- Function: rear housing half of a wind generator; it carries the whole machine on a bracket and cools the stator.
- Datum: joint face with the front half, distances rearwards. The halves touch out to 137 mm diameter; beyond it the rim stands 0.8 mm back for a gasket.
- Stator core: 135 mm outside, notched to 2.25 mm radius round each case screw, ends at 24 mm, must stay fixed when warm. Its end cap reaches 25.5 mm, out to 65.5 mm radius, but stays 6.2 mm from the screws' axes. Winding and links reach 34 mm at radii of 48 to 64 mm (60 mm at the screws); more wires lie at 30.5 mm, 44 mm radius.
- Bearing: 35 x 11 mm, from 34.5 mm, free to slide, with a spring washer in 1.7 mm behind it.
- Bracket: face at 47.5 mm, four M6 bolts on an 80 mm circle, 42 mm centring hole.
- Cable gland: M16 x 1.5, 6 mm thread, seated at 47.5 mm, 38 mm off axis, midway between two bolts.
- Four M4 case screws on a 136 mm circle, 45° from the bolts, ending at 45.5 mm.
- Loads: 25 N m, 300 N thrust. Rain. 10,000 a year.

Everything hangs on this shell, so the bracket's load should go straight into its end wall. It is die cast in A380, with 68 cooling fins along the draw. Four 13.5 mm pads rise 10 mm to the bracket face, each braced by a rib. Braking puts 25 / 0.04 / 4 = 156 N on each bolt. The M6 threads are 11 mm deep in blind holes, so they let no water in.

The stator seat is turned to 134.9 mm, 0.1 mm under the core. Heated by 100 K, the shell grows about 0.3 mm and the core drops in against a shoulder at 24 mm. The bearing pocket, 35.02 mm, is turned in the same chucking and lets the bearing slide.

A milled 42 mm pilot, 3 mm high, centres the bracket. The gland has its own pad, with the hole flared inside for the leads. The M4 threads are 9 mm long and run through to the outside, so the case screws need thread locker to keep the rain out.

The model, in FreeCAD:

```python
"""Rear shell."""

import FreeCAD as App
import Part
from FreeCAD import Vector
from math import acos, atan2, cos, degrees, radians, sin, tan

BODY_D, BODY_L = 150, 75
SEAM = 1.6
RIM_Z, FACE_Z = SEAM / 2, BODY_L / 2
FIN_H = 3.5
DRUM_R = BODY_D / 2 - FIN_H
FIN_PITCH, FIN_FLANK, FIN_TIP_R, FIN_BLEND, FIN_END_R = 5, 7, 1.2, 0.8, 1.2
FIN_END_CENTRE = (BODY_D / 2 - 1.7, FACE_Z - 1.1)
DRAFT, CORE_DRAFT = 1, 1.6
SCREW_RIB_R, SCREW_RIB_CREST = 7.5, 74.2
BOSS_DRAFT = 4
BOSS_EDGE = 1.5
END_WALL, STOCK = 3, 0.5  # end walls, and stock a side on machined faces
INNER_R, COLUMN_R, CAST_BLEND = 66.2, 5.5, 0.9  # beyond the stator's seat, with a column round each screw
FLOOR_Z, PARTING_Z = FACE_Z - END_WALL, RIM_Z - STOCK
RIB_W = 3
RIB_STEP = 1
HUB_DRAFT = 2.5
HUB_BLEND = 1.5
STOP_R = 68.5  # inside it the shells meet metal to metal, which sets the gasket's squeeze
MOUNTS, MOUNT_R, MOUNT_D, MOUNT_PITCH, MOUNT_THREAD, MOUNT_DRILLED, MOUNT_CORE_D = 4, 40, 6, 1, 11, 13, 4.4
PAD_D, PAD_H, PAD_INSIDE, PAD_RIB_R = 13.5, 10, 2.5, 66
REAR_BOSS_D, REGISTER_D, REGISTER_H = 44.5, 42, 3
MOUNT_Z = FACE_Z + PAD_H
REAR_BOSS_Z = MOUNT_Z + REGISTER_H
OUTLET_R, OUTLET_PAD_D, OUTLET_CORE_D = 38, 25, 13.5
GLAND_D = 16
SCREWS = 4
SCREW_R = 68
SCREW_D = 4
CLEAR_D = 4.5
TAPPED_L, TAP_CORE_D = 9, 2.5  # thread in the rear shell
TAPPED_Z = FACE_Z - TAPPED_L
REAR_D = 35
REAR_W = 11
REAR_Z = FLOOR_Z
WAVE_H = 1.7
POCKET_Z, POCKET_RELIEF_D = REAR_Z + REAR_W + WAVE_H, 27
LEAD_IN = 0.4
POCKET_D = REAR_D + 0.02
STATOR_D = 135
STACK = 48
TURN_OUT = 60
SEAT_SHRINK = 0.1
CORE_Z = STACK / 2
REAR_SEAT_D = STATOR_D - SEAT_SHRINK

ORIGIN, UP = Vector(0, 0, 0), Vector(0, 0, 1)
OUTLET = Vector(-OUTLET_R, 0, 0)


def polar(r, angle):
    return Vector(r * cos(radians(angle)), r * sin(radians(angle)), 0)


def spread(shape, r, count, start=0):
    """Copies of a shape, evenly round the axis at the radius r."""
    moved = shape.translated(Vector(r, 0, 0))
    return [moved.rotated(ORIGIN, UP, start + i * 360 / count) for i in range(count)]


def round_bar(d, z0, z1, taper=0, blend=0):
    """Diameter d at z0, narrowing by the taper on its way to z1, where its edge may be rounded."""
    end = d - 2 * abs(z1 - z0) * tan(radians(taper))
    base, way = Vector(0, 0, z0), Vector(0, 0, z1 - z0)
    if taper:
        bar = Part.makeCone(d / 2, end / 2, way.Length, base, way)
    else:
        bar = Part.makeCylinder(d / 2, way.Length, base, way)
    if blend:
        bar = bar.makeFillet(blend, rims(bar, end, z1))
    return bar


def rims(part, d, z):
    """The round edges of diameter d at the height z."""
    return [
        e for e in part.Edges
        if isinstance(e.Curve, Part.Circle) and abs(2 * e.Curve.Radius - d) < 0.2 and abs(e.Curve.Center.z - z) < 0.01
    ]


def drafted(outline, z0, z1, neutral_z, angle):
    """Solid on a smooth outline, which has its own size at neutral_z and narrows upwards.

    The outline is a list of arcs (centre, radius, start, end), with straight lines where they
    don't meet. Start and end are angles of the outward normal; hollow arcs have a negative radius.
    """
    def point(arc, normal, z):
        return arc[0] + polar(arc[1] - (z - neutral_z) * tan(radians(angle)), normal) + Vector(0, 0, z)

    faces = []
    bottom, top = [], []
    for arc, following in zip(outline, outline[1:] + outline[:1]):
        centre, _, start, end = arc
        low, high = min(start, end), max(start, end)
        side = Part.makeLine(point(arc, low, z0), point(arc, low, z1))
        faces.append(side.revolve(centre, UP, high - low))
        for z, edges in ((z0, bottom), (z1, top)):
            edges.append(Part.Arc(point(arc, start, z), point(arc, (start + end) / 2, z), point(arc, end, z)).toShape())
        a0, a1 = point(arc, end, z0), point(arc, end, z1)
        b0, b1 = point(following, following[2], z0), point(following, following[2], z1)
        if (b0 - a0).Length > 0.001:
            faces.append(Part.Face(Part.makePolygon([a0, b0, b1, a1, a0])))
            bottom.append(Part.makeLine(a0, b0))
            top.append(Part.makeLine(a1, b1))
    faces += [Part.Face(Part.Wire(bottom)), Part.Face(Part.Wire(top))]
    return Part.makeSolid(Part.makeShell(faces))


def shell_hollow():
    reach = INNER_R - HUB_BLEND  # to the centres of the blends beside the columns
    beside = degrees(acos((reach**2 + SCREW_R**2 - (COLUMN_R + HUB_BLEND)**2) / (2 * reach * SCREW_R)))
    turn = degrees(atan2(reach * sin(radians(beside)), SCREW_R - reach * cos(radians(beside))))
    outline = []
    for i in range(SCREWS):
        screw = i * 360 / SCREWS
        outline += [
            (polar(reach, screw - beside), HUB_BLEND, screw - beside, screw + turn),
            (polar(SCREW_R, screw), -COLUMN_R, screw + turn, screw - turn),
            (polar(reach, screw + beside), HUB_BLEND, screw - turn, screw + beside),
            (ORIGIN, INNER_R, screw + beside, screw + 360 / SCREWS - beside),
        ]
    hollow = drafted(outline, CORE_Z - STOCK, FLOOR_Z, CORE_Z, CORE_DRAFT)
    hollow = hollow.makeFillet(CAST_BLEND, [e for e in hollow.Edges if abs(e.CenterOfMass.z - FLOOR_Z) < 0.01])
    return hollow.fuse(round_bar(STATOR_D - 2 * STOCK, -STOCK, CORE_Z - STOCK, CORE_DRAFT))


def fin_root(fin, side, centre, r):
    """Angle, about its centre, at which a round body runs into the blend of a fin's flank."""
    flank = fin + side * (90 - FIN_FLANK)
    tip = polar(BODY_D / 2 - FIN_TIP_R, fin)
    across = FIN_TIP_R + FIN_BLEND + (tip - centre).dot(polar(1, flank))
    return flank - side * degrees(acos(across / (r + FIN_BLEND)))


def fin_outline():
    """Fins and screw ribs round the drum, anticlockwise."""
    steep = 90 - FIN_FLANK
    quarter = 360 // SCREWS
    outline = []
    for screw in range(0, 360, quarter):
        # what lies between each fin and the next: a screw rib, then the drum
        valleys = [(screw - FIN_PITCH, screw + FIN_PITCH, polar(SCREW_RIB_CREST - SCREW_RIB_R, screw), SCREW_RIB_R)]
        for fin in range(screw + FIN_PITCH, screw + quarter - FIN_PITCH, FIN_PITCH):
            valleys.append((fin, fin + FIN_PITCH, ORIGIN, DRUM_R))
        for fin, following, centre, r in valleys:
            start = fin_root(fin, 1, centre, r)
            end = fin_root(following, -1, centre, r)
            outline += [
                (centre + polar(r + FIN_BLEND, start), -FIN_BLEND, fin + steep, start),
                (centre, r, start, end),
                (centre + polar(r + FIN_BLEND, end), -FIN_BLEND, end, following - steep),
                (polar(BODY_D / 2 - FIN_TIP_R, following), FIN_TIP_R, following - steep, following + steep),
            ]
    return outline


def finned_cup():
    """What both die castings have in common: 68 fins, four screw ribs and a full seat for the stator."""
    cup = drafted(fin_outline(), PARTING_Z, FACE_Z, RIM_Z, DRAFT)
    # rounded ends of the fins
    x, z = FIN_END_CENTRE
    r = FIN_END_R
    arc = Part.Arc(
        Vector(x + r, 0, z),
        Vector(x + r * cos(radians(45)), 0, z + r * sin(radians(45))),
        Vector(x, 0, z + r),
    ).toShape()
    corner = Part.makePolygon([
        Vector(x, 0, z + r),
        Vector(x, 0, z + 2 * r),
        Vector(x + 2 * r, 0, z + 2 * r),
        Vector(x + 2 * r, 0, z),
        Vector(x + r, 0, z),
    ])
    cup = cup.cut(Part.Face(Part.Wire([arc, *corner.Edges])).revolve(ORIGIN, UP, 360))
    cup = cup.fuse(round_bar(2 * (STOP_R + STOCK), PARTING_Z, -STOCK, BOSS_DRAFT))
    return cup.cut(shell_hollow())


def rib(height, level, length):
    """It stands on z = 0 and runs along x, level at first, then sloping into its wall."""
    foot = RIB_W / 2
    crest = foot - height * tan(radians(HUB_DRAFT))
    section = [
        (-RIB_W, -END_WALL / 2), (RIB_W, -END_WALL / 2), (RIB_W, 0), (foot, 0),
        (crest, height), (-crest, height), (-foot, 0), (-RIB_W, 0), (-RIB_W, -END_WALL / 2),
    ]
    web = Part.Face(Part.makePolygon([Vector(0, y, z) for y, z in section])).extrude(Vector(length, 0, 0))
    web = web.makeFillet(CAST_BLEND, [
        e for e in web.Edges
        if abs(abs(e.CenterOfMass.y) - foot) < 0.01 and abs(e.CenterOfMass.z) < 0.01
    ])
    slope = [(level, height), (length, 0), (length, height), (level, height)]
    wedge = Part.Face(Part.makePolygon([Vector(x, -RIB_W, z) for x, z in slope])).extrude(Vector(0, 2 * RIB_W, 0))
    return web.cut(wedge)


def mounts(shape, r=MOUNT_R):
    return spread(shape, r, MOUNTS, 180 / MOUNTS)


def rear_casting():
    back = round_bar(2 * TURN_OUT, FLOOR_Z, FACE_Z).multiFuse([
        # turned to have its seam under a rib
        round_bar(REAR_BOSS_D, FACE_Z, REAR_BOSS_Z, BOSS_DRAFT, BOSS_EDGE).rotated(ORIGIN, UP, 180 / MOUNTS),
        *mounts(round_bar(PAD_D, FACE_Z, MOUNT_Z + STOCK, BOSS_DRAFT)),
        *mounts(round_bar(PAD_D, FLOOR_Z, FLOOR_Z - PAD_INSIDE, 45, CAST_BLEND)),
        round_bar(OUTLET_PAD_D, FACE_Z, MOUNT_Z + STOCK, BOSS_DRAFT).translated(OUTLET),
    ]).removeSplitter()
    back = back.makeFillet(HUB_BLEND, [e for d in (REAR_BOSS_D, PAD_D, OUTLET_PAD_D) for e in rims(back, d, FACE_Z)])
    web = rib(PAD_H - RIB_STEP, MOUNT_R, PAD_RIB_R).translated(Vector(0, 0, FACE_Z))
    back = back.multiFuse(mounts(web, 0)).removeSplitter()
    cored = [
        round_bar(REAR_D - 2 * STOCK, REAR_Z, POCKET_Z - STOCK, HUB_DRAFT, CAST_BLEND),
        round_bar(POCKET_RELIEF_D, POCKET_Z - STOCK, REAR_BOSS_Z - END_WALL, HUB_DRAFT, STOCK),
        round_bar(OUTLET_CORE_D, MOUNT_Z + STOCK, FACE_Z, HUB_DRAFT).translated(OUTLET),
        round_bar(GLAND_D + STOCK, FACE_Z, FLOOR_Z, -30).translated(OUTLET),  # flared for the leads
        *mounts(round_bar(MOUNT_CORE_D, MOUNT_Z + STOCK, MOUNT_Z - MOUNT_DRILLED, HUB_DRAFT)),
        *spread(round_bar(TAP_CORE_D, TAPPED_Z, FACE_Z, -CORE_DRAFT), SCREW_R, SCREWS),
        *spread(round_bar(CLEAR_D, TAPPED_Z, -STOCK, -DRAFT), SCREW_R, SCREWS),
    ]
    return finned_cup().fuse(back).removeSplitter().cut(cored)


def stator_seat(d, depth):
    """Radius and z along the turned lead-in, seat and shoulder."""
    return [(d / 2 + LEAD_IN, 0), (d / 2, LEAD_IN), (d / 2, depth), (TURN_OUT, depth)]


def turned_mouth(d, depth):
    """What the lathe takes from a shell for the gasket's step, the stop and the stator's seat."""
    profile = [
        (TURN_OUT, -SEAM), (BODY_D, -SEAM), (BODY_D, RIM_Z), (STOP_R, RIM_Z), (STOP_R, 0),
        *stator_seat(d, depth), (TURN_OUT, -SEAM),
    ]
    return Part.Face(Part.makePolygon([Vector(x, 0, z) for x, z in profile])).revolve(ORIGIN, UP, 360)


register = Part.makeCylinder(REGISTER_D / 2, REGISTER_H, Vector(0, 0, MOUNT_Z))
cuts = [
    Part.makeCylinder(DRUM_R, REGISTER_H, Vector(0, 0, MOUNT_Z)).cut(register),
    round_bar(POCKET_D, REAR_Z, POCKET_Z),
    round_bar(POCKET_D, REAR_Z + LEAD_IN, REAR_Z, -45),
    *spread(round_bar(SCREW_D, TAPPED_Z, FACE_Z), SCREW_R, SCREWS),
    *mounts(round_bar(MOUNT_D, MOUNT_Z, MOUNT_Z - MOUNT_THREAD)),
    *mounts(round_bar(MOUNT_D - MOUNT_PITCH, MOUNT_Z, MOUNT_Z - MOUNT_DRILLED)),
    round_bar(GLAND_D, MOUNT_Z, FACE_Z).translated(OUTLET),
]
shell = rear_casting().cut([turned_mouth(REAR_SEAT_D, CORE_Z), *cuts])

result = shell.removeSplitter()
Part.show(result)
```
